The plus leg of a type K thermocouple has to cross a ceramic seal into a vacuum chamber. Wires and sockets on both sides are of the type K positive alloy, and the crossing should add less than 2 °C of error even when its two ends differ in temperature.

Heights from the ceramic's air face, positive into vacuum:
- collar that holds and seals the pin: 1.65 mm bore, 13.2 to 14.8, brazed at about 835 °C
- air-side socket: mouth at −1.8, at least 3 mm of pin wanted; protecting shell ends at −7
- vacuum-side socket: mouth at 22, bore bottom at 34.5, at least 10 mm of pin wanted; its holder is centred only below 33.5

The sockets suit 1.6 mm pins, and their fingers close to 1.5. The three neighbouring pins have round tips, and a user must be able to pick this one out by eye from either side. It sees bakes to 450 °C. Make 300 a year.

Any other metal here would make a junction at each end of the pin, and a temperature difference between them would show up in the reading. So the pin is the same alloy as the wire: type KP to IEC 60584, a nichrome with 90% nickel and 10% chromium, left unplated.

Flat tips mark it among the round ones. Each has a 0.25 chamfer, which leaves a 1.1 mm flat. That is smaller than the 1.5 the socket's fingers close to, so the tip still leads itself in. Both ends are the same, so the mark shows on either side of the seal.

It is 39 long, from −5.5 to 33.5. The air-side socket gets 3.7 mm of it and the vacuum-side one 11.5, and the tip stays 1.5 inside the shell.

The wire is drawn to 1.6, so the lathe only faces and chamfers the ends. The bare alloy carries an oxide, so its braze needs an active filler.

CAD program (FreeCAD, mm):

```python
"""Positive pin. Flat tips mark the positive leg.

z = 0 is the air-side tip, which lies at -5.5 from the ceramic's air face; +z points into vacuum.
"""

import FreeCAD as App
import Part
from FreeCAD import Vector

PIN_D = 1.6
PIN_L = 39
TIP_CHAMFER = 0.25

pin = Part.makeCylinder(PIN_D / 2, PIN_L)
tips = [e for e in pin.Edges if isinstance(e.Curve, Part.Circle)]
pin = pin.makeChamfer(TIP_CHAMFER, tips)

result = pin
Part.show(result)
```
